- The part carries the pivot of a two-roller rocker through a track frame.
- Datum: the middle of the track, on the pivot's axis.
- Two frame plates, 8 mm thick, have their inner faces 54 mm to each side. They can be cut to suit this part.
- The rocker's side plates run outside the frame, with inner faces 64 mm to each side. They must not rub on the frame.
- A hardened 25 mm axle turns in two bought bushes, 25 × 28 × 40 mm, which this part holds.
- Motion: 10° each way, slow.
- Load: up to 19 kN, if the laden machine leans on one rocker.
- Mud, water and grit.
- Yearly need: 300.

Two bushes must stay in line after the part is fixed into two plates. One tube through both plates does that better than two separate bosses. It is turned from S355 tube, welded to both plates, and line bored afterwards, because welding pulls the bore. The fillets go on the plates' inner faces: outside there are only 2 mm between frame and rocker.

The length is 127 mm. That leaves 0.5 mm of play at each rocker plate, and the tube stands 1.5 mm proud of each frame plate, so the rocker rubs on the tube's end and not on the frame.

The outside is 45 mm, which leaves 8.5 mm of wall round each bush. The seats are 28 mm and run to 45 mm from each end: 40 mm for the bush, behind 5 mm for a seal. Between them the bore drops to 26 mm: a shoulder for each bush, still clear of the axle. At 19 kN the bushes see 19,000 / (2 × 25 × 40) = 9.5 MPa.

With open ends, the 0.5 mm gaps at the rocker plates would lead mud and grit straight to the bushes. So each end has a counterbore of 32 mm, 5 mm deep, for a bought 25 × 32 × 4 mm lip seal that runs on the axle. That leaves 6.5 mm of wall round the seal. The seals go in last, over the axle's ends and down to the shoulder, with the lip greased and facing outward. There they lie 1 mm inside the tube's ends, clear of the rocker plates.

The part in OpenSCAD (millimetres):

```openscad
// Rocker tube.

$fn = 96;

END_PLAY = 0.5;
FRAME_T = 8;
FRAME_GAP = 108;
FRAME_SIDE = FRAME_GAP / 2 + FRAME_T;  // from the track's middle to a plate's far face
ROCKER_GAP = 2 * FRAME_SIDE + 4;
LINK_BUSH_D = 28;
LINK_EYE_D = 45;
LINK_EYE_L = 40;
SEAL_D = 32;  // a lip seal 25 x 32 x 4 outside each bush
SEAL_SEAT_L = 5;

function mirrored(points) = [for (i = [len(points) - 1 : -1 : 0]) [points[i][0], -points[i][1]]];

// Half the section of a turned piece, as (radius, z).
module half_section(points) {
    polygon(points);
}

ROCKER_TUBE_L = ROCKER_GAP - 2 * END_PLAY;
d = LINK_EYE_D;
bore = LINK_BUSH_D;
length = ROCKER_TUBE_L;
bush = LINK_EYE_L;

end = length / 2;
seat = end - SEAL_SEAT_L;  // the bush's outer end, behind the seal
half = [
    [d / 2, end - 1], [d / 2 - 1, end], [SEAL_D / 2 + 0.5, end], [SEAL_D / 2, end - 0.5], [SEAL_D / 2, seat],
    [bore / 2 + 0.5, seat], [bore / 2, seat - 0.5], [bore / 2, seat - bush], [bore / 2 - 1, seat - bush]
];

module tube() {
    rotate_extrude() half_section(concat(half, mirrored(half)));
}

tube();
```
